Each roller of a mecanum wheel has a hard middle that turns on a fixed pin and a soft tread round it. This is the hard middle.
- Pin: steel, 2 mm across, smooth; grease is allowed.
- The roller runs between two plastic faces 25.6 mm apart and pushes sideways against them when the car drives.
- Tread: soft plastic moulded over this part, barrel-shaped, 24.6 mm long, 11.5 mm across in the middle and 8.7 mm at the ends. It must not creep along or come loose, and needs at least 1.5 mm of thickness.
- Load: 3.4 N rolling, 25 N standing.
- Moulds open straight.
- 720,000 a year, so seconds and grams count.

PA6 runs well on greased steel and stands the heat of a second shot, and there are tread grades that bond to it.

The outside is a double cone, 6.6 mm across in the middle and 5.4 mm at the ends. It follows the barrel, leaves the tread at least 1.65 mm thick and keys it against sliding either way. The mould parts round the middle, where the cone is widest.

A bore 25 mm long needs draft, but draft all the way would leave only a narrow ring in the middle to bear on the pin. Two core pins therefore meet in the middle: the central 5.6 mm is straight at 2.15 mm, and only beyond it does the bore open, to 2.32 mm at the ends.

The core is 25.2 mm long, which leaves 0.2 mm at each face. Its ends narrow to a 4 mm ring, so the side thrust rubs at a small radius and brakes the roller less.

The model, in CadQuery:

```python
"""Roller core."""

import math
import cadquery as cq

BORE_DRAFT = 0.5  # degrees, on the bore's outer lengths
ROLLER_L = 24.6
CORE_L, CORE_MID_D, CORE_END_D = 25.2, 6.6, 5.4
CORE_BORE, CORE_LAND = 2.15, 5.6  # the bore is straight in the middle, and drafted only beyond
THRUST_D = 4  # the core's ends narrow to a small ring that bears on the plastic faces beside the roller; rings and bore are greased


def tan(degrees):
    return math.tan(math.radians(degrees))


def peg(d, z0, z1, draft=BORE_DRAFT):
    """A round core pin, d across at z0, that narrows toward z1, or widens if the draft is negative."""
    length = abs(z1 - z0)
    return cq.Workplane(
        obj=cq.Solid.makeCone(d / 2, d / 2 - length * tan(draft), length, cq.Vector(0, 0, z0), cq.Vector(0, 0, z1 - z0))
    )


def core_outside():
    """A double cone, which keys the tread along its axis, with a thrust ring at each end."""
    return (
        cq.Workplane("XZ")
        .polyline([
            (0, -CORE_L / 2),
            (THRUST_D / 2, -CORE_L / 2),
            (CORE_END_D / 2, -ROLLER_L / 2),
            (CORE_MID_D / 2, 0),
            (CORE_END_D / 2, ROLLER_L / 2),
            (THRUST_D / 2, CORE_L / 2),
            (0, CORE_L / 2),
        ])
        .close()
        .revolve(360, (0, 0, 0), (0, 1, 0))
    )


core = core_outside().faces(">Z").workplane(origin=(0, 0, 0)).hole(CORE_BORE)
for way in (-1, 1):
    core = core.cut(peg(CORE_BORE, way * CORE_LAND / 2, way * CORE_L / 2, draft=-BORE_DRAFT))

result = core
```
